- Holds 70 litres of crop chemicals under a drone's frame; 4,000 a year.
- Datum: ground under the middle, z up, y toward the tail.
- Batteries hang through the middle: 170 mm in x, 212 mm in y, down to z = 263. Rain there must escape.
- Room: below z = 474 and within x = ±450. 32 mm tubes cross at y = ±262 with undersides at z = 439; the rear one slopes down from x = ±130. Under both, at x = ±86, M6 studs reach down to z = 429, and their nuts are brought in from beside, down to z = 421.5. Ahead, a radar's housing reaches back to y = -329, and its bracket passes over the tank's front edge at x = -71.
- Carried on two rails along y. Their pads, 170 × 46 mm, lie at x = ±235, z = 279, tilted 34°, with M6 bolts at y = ±60.
- Welded-on parts: filler necks at (±265, 8), pilot 131 mm; pump outlet facing down at (0, 128), pilot 32 mm; pump stays beside it on two M6 each, at x = ±89, y = 107 and 149, z = 144. The M6 for rails, stays and sensors turn into welded-in inserts: shank 14 mm, flange 36 × 3 mm.
- Sensors at the back: M6 at x = 0, z = 340, 290 and 252.
- Load: full, 3 g. It must drain toward the outlet.

A hollow body over 800 mm wide with a deep well through it suits rotational moulding: the mould is cheap, there is no core, and 4,000 a year is within its reach. HDPE resists the chemicals and can be welded. The wall is 3 mm.

The well measures 178 × 220 mm, which leaves 4 mm round the batteries, and its floor is at z = 256. It widens upward so that the mould releases. A duct from its floor down through the tank, widening from 26 to 40 mm, lets rain out. The well also breaks up the sloshing liquid.

Below, a round keel narrows to a sump at z = 125. Its flanks slope by 26° and the wings' undersides by 34°, so liquid runs inward. Along the sump, a level floor from y = -150 to 217 would lead nothing to the outlet, and the last of the liquid would stay on it. So the floor falls by 2° from both ends to a flat seat round the outlet, 60 mm long to take the outlet's flange. This lifts its front end by 9.6 mm. The wings' slope is also the seat for the rails. A full tank with its pumps weighs about 76 kg and presses on each with 746 / (2 cos 34°) = 450 N, about 0.6 bar over the pad, and 1.7 bar at 3 g.

Under the tubes the top is flat at z = 421, only 0.5 mm below the way in for the nuts. That alone is too little: a moulded height varies by about 1%, which is 1.4 mm on the 142 mm from the pads to the top. So the top has a round groove under each of the four nuts, 4 mm deep and 25 mm wide there, which leaves the nut at least 3.4 mm. The groove falls by 10° to the tank's edge, so that rain leaves it.

The back is flat and leans 4°, so sensors sit square. Large radii keep the wall even. Openings are routed and insert holes drilled after moulding.

CAD program (FreeCAD, mm):

```python
"""Tank."""

import FreeCAD as App
import Part
from FreeCAD import Vector
from math import cos, radians, sin, tan

X, Y, Z = Vector(1, 0, 0), Vector(0, 1, 0), Vector(0, 0, 1)
SIDES = (1, -1)


def slope(angle):
    return tan(radians(angle))


def symmetric(half):
    """The points of a right half, followed by their images on the left."""
    return half + [(-x, y) for x, y in reversed(half)]


def shift(x, y, z):
    return App.Placement(Vector(x, y, z), App.Rotation())


def turn_about(axis, angle):
    return App.Placement(Vector(0, 0, 0), App.Rotation(axis, angle))


def post(at, along, d, length, draft=0):
    """A round post that narrows toward its end by the draft."""
    if draft:
        return Part.makeCone(d / 2, d / 2 - length * slope(draft), length, at, along)
    return Part.makeCylinder(d / 2, length, at, along)


def blend(shape, parts, radius):
    """Fillets the edges along which the parts of a shape meet."""
    old = Part.Compound([e for part in parts for e in part.Edges if not e.Degenerated])
    seams = []
    for e in shape.Edges:
        first, last = e.ParameterRange
        point = Part.Vertex(e.valueAt(first + 0.37 * (last - first)))  # off the middle, where other edges may cross
        if point.distToShape(old)[0] > 0.01:
            seams.append(e)
    return shape.makeFillet(radius, seams)


def pillow(sections, radius, floors=()):
    """The convex body through polygons in space, cut off below any floors and grown by a radius all round."""
    sides = [[a[k - 1], a[k], b[k], b[k - 1]] for a, b in zip(sections, sections[1:]) for k in range(len(a))]
    faces = [Part.Face(Part.makePolygon(points + points[:1])) for points in [sections[0], *sides, sections[-1]]]
    core = Part.Solid(Part.Shell(faces))
    for floor in floors:
        below = Part.makeBox(1000, 1000, 500, Vector(-500, -500, -500))
        core = core.cut(below.transformed(floor.toMatrix()))
    return core.removeSplitter().Solids[0].makeOffsetShape(radius, 0.0001, inter=True)


FLOOR_Z = 474
TANK_WALL, TANK_BLEND, WELL_BLEND, SUMP_Z, TANK_PARTING, TANK_TOP = 3, 12, 6, 125, 400, 465
KEEL_R, LOBE_R, WING_R, EAR_R, HULL_TOP, HULL_EDGE = 90, 75, 32, 26, 421, 20
TANK_END, TANK_LEAN, SUMP_HALF, KEEL_SLOPE = 320, 4, 30, 26  # the flat back at the parting, and the keel's flanks from the sump
WING_KNEE, WING_SLOPE, WING_SWEEP, KEEL_SWEEP = (150, 260), 34, 11, 60


def keel(z):
    return SUMP_HALF + (z - SUMP_Z - KEEL_R) / slope(KEEL_SLOPE)


def stern(z):
    return TANK_END - KEEL_R / cos(radians(TANK_LEAN)) - (TANK_PARTING - z) * slope(TANK_LEAN)


def wing(z):
    return WING_KNEE[0] + (z - WING_KNEE[1]) / slope(WING_SLOPE)


KEEL_ROWS = [(SUMP_Z + KEEL_R, SUMP_HALF, 12, -150, 20, stern(SUMP_Z + KEEL_R)), (234, keel(234), 24, -200, 36, stern(234)), (260, 70, 24, -232, 37, stern(260)), (TANK_PARTING, 74, 24, -237, 37, stern(TANK_PARTING))]
LOBE_ROWS = [(233, 118, 90, -110, 90, 134), (286, 120, 90, -218, 90, 137), (TANK_PARTING, 123, 90, -224, 90, 140)]
WING_ROWS = [(WING_KNEE[1], WING_KNEE[0], 120, -150, 120, 190), (390, wing(390), 120, -162, 120, 198), (TANK_PARTING, 350, 120, -162.5, 120, 198.5), (TANK_TOP - WING_R, 342, 120, -138, 120, 140)]
EAR_ROWS = [(392, 380, 320, -10, 320, 134), (TANK_PARTING, 391, 320, -14, 320, 138), (430, 389, 320, -10, 320, 122)]
WELL_W, WELL_D, WELL_R, WELL_FLOOR, DRAIN_D = 178, 220, 12, 256, 40  # room for the batteries, and its drain through the keel
FILLER_X = 265
FILLER_Y = 8
FILLER_HOLE = 132
OUTLET_Y = 128
OUTLET_HOLE = 32
SUMP_FALL, OUTLET_SEAT = 2, 30  # the sump's floor falls from both ends to a level seat; half the seat's length
SUMP_FLOORS = [App.Placement(Vector(0, OUTLET_Y + side * OUTLET_SEAT, SUMP_Z + KEEL_R), App.Rotation(X, side * SUMP_FALL)) for side in SIDES]  # for the keel's core
NUT_AT, GROOVE_D, GROOVE_DEPTH, GROOVE_FALL = (86, 262), 44, 4, 10  # nuts over the flat top; their grooves' diameter, depth under a nut and fall outward
GROOVE_Z = HULL_TOP - GROOVE_DEPTH + GROOVE_D / 2 / cos(radians(GROOVE_FALL))  # a groove's axis, at its nut
INSERT_D = 14
INSERT_T = 3
RAIL_W = 22
RAIL_BOLTS = (-60, 60)
STAY_BOLTS = (-21, 21)
STAY_SEAT = 22
TANK_BACK = App.Placement(Vector(0, TANK_END, TANK_PARTING), App.Rotation(
    Vector(-1, 0, 0),
    Vector(0, sin(radians(TANK_LEAN)), cos(radians(TANK_LEAN))),
    Vector(0, cos(radians(TANK_LEAN)), -sin(radians(TANK_LEAN))), "ZXY"))
METER_SCREWS = [(0, -60), (0, -110)]
LEVEL_SCREW = (0, -148)
LEG_D = 32
LEG_KNEE = 205
LEG_LEAN = 11.5
SADDLE_T = 2.5
HOOP_Z = FLOOR_Z - SADDLE_T - LEG_D / 2
LEG_DOWN = Vector(sin(radians(LEG_LEAN)), 0, -cos(radians(LEG_LEAN)))
KNEE = Vector(LEG_KNEE, 0, HOOP_Z)
WING_DOWN = Vector(sin(radians(WING_SLOPE)), 0, -cos(radians(WING_SLOPE)))
RAIL_DROP = INSERT_T + RAIL_W / 2
RAIL_ON_LEG = ((Vector(WING_KNEE[0], 0, WING_KNEE[1]) - KNEE).dot(WING_DOWN) + WING_R + RAIL_DROP) / LEG_DOWN.dot(WING_DOWN)
RAIL = App.Placement(KNEE + LEG_DOWN * RAIL_ON_LEG, App.Rotation(Y, WING_DOWN.cross(Y), WING_DOWN, "ZXY"))
HALF_TURNS = [turn_about(Z, 0), turn_about(Z, 180)]
RAIL_SEATS = [turn * RAIL * shift(x, 0, -RAIL_DROP) for turn in HALF_TURNS for x in RAIL_BOLTS]
METER_SEATS = [TANK_BACK * shift(x, y, 0) for x, y in METER_SCREWS + [LEVEL_SCREW]]
KEEL_FLANK = shift(SUMP_HALF, OUTLET_Y, SUMP_Z + KEEL_R) * turn_about(Y, 180 - KEEL_SLOPE) * turn_about(Z, -90) * shift(0, 0, KEEL_R)
STAY_SEATS = [KEEL_FLANK * shift(x, -STAY_SEAT, 0) for x in STAY_BOLTS]
ABOUT_PUMPS = [shift(0, OUTLET_Y, 0) * turn * shift(0, -OUTLET_Y, 0) for turn in HALF_TURNS]
INSERT_SEATS = RAIL_SEATS + METER_SEATS + [turn * seat for turn in ABOUT_PUMPS for seat in STAY_SEATS]
TANK_HOLES = [post(seat.Base, seat.Rotation.multVec(Vector(0, 0, -1)), INSERT_D, 2 * TANK_WALL) for seat in INSERT_SEATS]


def tank_body(rows, sweep, radius, floors=()):
    """The corners of each row are swept back to its sides."""
    return pillow([[Vector(x, y, z) for x, y in symmetric([(nose, front), (half, front + (half - nose) * slope(sweep)), (half, back - (half - tail) * slope(sweep)), (tail, back)])]
                   for z, half, nose, front, tail, back in rows], radius, floors)


def tank_form(inset):
    """The closed tank, drawn in by inset."""
    hull = tank_body(KEEL_ROWS, KEEL_SWEEP, KEEL_R - inset, SUMP_FLOORS)
    lobe = tank_body(LOBE_ROWS, 30, LOBE_R - inset)
    form = blend(hull.fuse(lobe).removeSplitter(), (hull, lobe), 2 * TANK_BLEND + inset)
    form = form.cut(Part.makeBox(1000, 1000, 200, Vector(-500, -500, HULL_TOP - inset)))
    top = max(form.Faces, key=lambda f: f.CenterOfMass.z)
    form = form.makeFillet(HULL_EDGE - inset, top.Edges)

    for rows, sweep, radius in ((WING_ROWS, WING_SWEEP, WING_R), (EAR_ROWS, 20, EAR_R)):
        body = tank_body(rows, sweep, radius - inset)
        form = blend(form.fuse(body).removeSplitter(), (form, body), TANK_BLEND + inset)

    well = pillow([[Vector(x * k, y * k, z) for x, y in symmetric([(WELL_W / 2 - WELL_R, WELL_R - WELL_D / 2), (WELL_W / 2 - WELL_R, WELL_D / 2 - WELL_R)])]
                   for z, k in ((WELL_FLOOR + WELL_R, 1), (TANK_TOP + 35, 1.06))], WELL_R + inset)
    drain = post(Vector(0, 0, SUMP_Z - 1), Z, DRAIN_D + 2 * inset, WELL_FLOOR - SUMP_Z + 2, 3)
    for hollow in (well, drain):
        form = blend(form.cut(hollow), (form, hollow), WELL_BLEND - inset)

    for way in SIDES:
        out = Vector(0, way * cos(radians(GROOVE_FALL)), -sin(radians(GROOVE_FALL)))
        for side in SIDES:
            form = form.cut(post(Vector(side * NUT_AT[0], way * NUT_AT[1], GROOVE_Z) - out * 25, out, GROOVE_D + 2 * inset, 105))
    return form


tank = tank_form(0).cut(tank_form(TANK_WALL))
tank = tank.cut(post(Vector(0, OUTLET_Y, SUMP_Z), Z, OUTLET_HOLE, 2 * TANK_WALL))
fillers = [post(Vector(side * FILLER_X, FILLER_Y, TANK_TOP), Vector(0, 0, -1), FILLER_HOLE, 2 * TANK_WALL) for side in SIDES]
tank = tank.cut(fillers + TANK_HOLES)

result = tank
Part.show(result)
```
